Two people lift a 33 kg robot by a webbing strap behind its shoulders, and each strap end has to be held against a flat metal lug, 30 mm high, with 530 N on it. The webbing is 20 mm wide and 3 mm thick, rises to the rear at 10° to the lug, and is punched to match six M3 threads in the lug: two rows 10 mm apart, each with three threads 7 mm apart. Hands reach in here, the strap gets replaced when worn, and 400 clamps are used a year.

Screw heads alone would pull through webbing, so a plate has to spread their grip. A flat piece of 3 mm 5052 does it, cut by laser with no bending or machining to follow.

It is 30 mm high, as the lug is, and so covers the slanting 20 mm webbing with almost 5 mm to spare above and below at the middle, and 2.8 mm on the tighter side at the outer screws. Its 26 mm length leaves 6 mm beyond the outer screws. Six 3.4 mm holes match the threads. If the clamping friction were lost, each screw would still take only 530 / 6 = 88 N.

The corners are rounded with 10 mm, because fingers close round the strap right beside them. That rounds only the outline: as the laser leaves them, the edges of both faces are sharp, and can cut fingers and chafe the loaded webbing. So they are rounded by 0.5 mm all round, by file or brush, after the laser. The flat that grips still reaches 2.2 mm past the webbing on the tighter side at the outer screws.

CAD program (FreeCAD, mm):

```python
"""Strap clamp."""

import FreeCAD as App
import Part
from FreeCAD import Vector

CLEAR = {2: 2.4, 2.5: 2.9, 3: 3.4, 4: 4.5, 5: 5.5, 6: 6.6}
CLAMP = (26, 30, 3)
CLAMP_SCREWS = (14, 10)
CLAMP_CORNER = 10
CLAMP_EDGE = 0.5  # radius round both faces, by file or brush: fingers and webbing touch them


def corners(dx, dy, x=0, y=0):
    return [(x + a * dx / 2, y + b * dy / 2) for a in (-1, 1) for b in (-1, 1)]


def oblong(dx, dy, height, radius):
    box = Part.makeBox(dx, dy, height, Vector(-dx / 2, -dy / 2, 0))
    upright = [e for e in box.Edges if abs(e.CenterOfMass.z - height / 2) < 1e-4]
    return box.makeFillet(radius, upright)


def drilled(shape, d, depth, points):
    """Cuts along -z from the given points."""
    return shape.cut([Part.makeCylinder(d / 2, depth, p, Vector(0, 0, -1)) for p in points])


CLAMP_SPOTS = corners(*CLAMP_SCREWS) + [(0, k * CLAMP_SCREWS[1] / 2) for k in (-1, 1)]

clamp = oblong(*CLAMP, CLAMP_CORNER)
rims = [e for e in clamp.Edges if abs(e.CenterOfMass.z - CLAMP[2] / 2) > CLAMP[2] / 4]
clamp = clamp.makeFillet(CLAMP_EDGE, rims)
clamp = drilled(clamp, CLEAR[3], CLAMP[2], [Vector(x, y, CLAMP[2]) for x, y in CLAMP_SPOTS])

result = clamp
Part.show(result)
```
